This part carries a small propeller and its gear wheel, turns at up to 13,300 rpm and takes the propeller's lift of 0.32 N. It runs in two bronze bushes of 1.5 mm bore, whose outer faces lie at 0 and 5.6 mm. A nylon washer, 0.3 mm thick with a 1.6 mm hole and 3.2 mm across, bears against the lower face. Below that face there is 1.5 mm of room. The gear wheel, 2.2 mm thick with a 1.12 mm bore, goes on from above and must stay on for good. The propeller follows, with a 1.14 mm bore 6.5 mm deep, and must pull off by hand. Both bores vary by ±0.03 mm. Torque peaks at 3.7 mN m. The whole needs about 0.4 mm of end play. Crashes and damp grass are normal, and 800,000 are needed a year.

Lift pulls upward, so the shaft needs a stop below the bushes. A head of 2.8 x 0.6 mm gives it and bears on the washer. With the diameters shrinking upward from the head, the shaft can be cold headed from wire, which suits 800,000 a year. Stainless steel 304 stands the damp.

The journal is ground to 1.46 mm, which leaves 0.04 mm of play in the bushes. From head to shoulder it measures 0.3 + 5.6 + 0.4 = 6.3 mm: washer, bushes and end play. The wheel stops on that shoulder, so no gauge is needed when pressing it on.

Above it the spindle measures 1.2 mm ±0.015 over a rolled knurl. That is 0.08 mm tight in the wheel and 0.06 mm in the propeller. Pulling the propeller loads the spindle and its head, not the wheel, so the wheel stays. At the peak the torsion is 16 x 3.7 / (π x 1.2³) = 11 MPa, far below yield. The spindle is 8.2 mm long and leaves 6 mm for the propeller. The whole shaft is 15.1 mm long.

CAD program (build123d, mm):

```python
"""Rotor shaft, drawn upward from z = 0 under its head.

The brief's 0, the outer face of the lower bush, lies at z = 1.1 mm here, in the middle of the end play.
POD_FLOOR, SHAFT_TOP and the names that end in _Z are heights in the whole toy.
"""

from build123d import *

POD_FLOOR = 26
BEARING_Z = 21.2
BUSH_FLANGE_T = 0.4
WASHER_T = 0.3
END_PLAY = 0.4
JOURNAL_D, SPINDLE_D, SHAFT_HEAD_D, SHAFT_HEAD_H, SHAFT_TOP = 1.46, 1.2, 2.8, 0.6, 34.8
WHEEL_Z = POD_FLOOR + BUSH_FLANGE_T + END_PLAY / 2
WASHER_Z = BEARING_Z - BUSH_FLANGE_T - WASHER_T
SHAFT_Z = WASHER_Z - END_PLAY / 2 - SHAFT_HEAD_H


def shaft_profile(journal=JOURNAL_D):
    """(radius, height) from the head, which takes the lift, over the journal to the knurled spindle."""
    shoulder, top = WHEEL_Z - SHAFT_Z, SHAFT_TOP - SHAFT_Z
    return [(0, 0), (SHAFT_HEAD_D / 2 - 0.15, 0), (SHAFT_HEAD_D / 2, 0.15), (SHAFT_HEAD_D / 2, SHAFT_HEAD_H), (journal / 2, SHAFT_HEAD_H), (journal / 2, shoulder - 0.1),
            (journal / 2 - 0.05, shoulder), (SPINDLE_D / 2, shoulder), (SPINDLE_D / 2, top - 0.3), (SPINDLE_D / 2 - 0.2, top), (0, top)]


with BuildPart() as shaft:
    with BuildSketch(Plane.XZ):
        Polygon(*shaft_profile(), align=None)
    revolve(axis=Axis.Z)

result = shaft.part
```
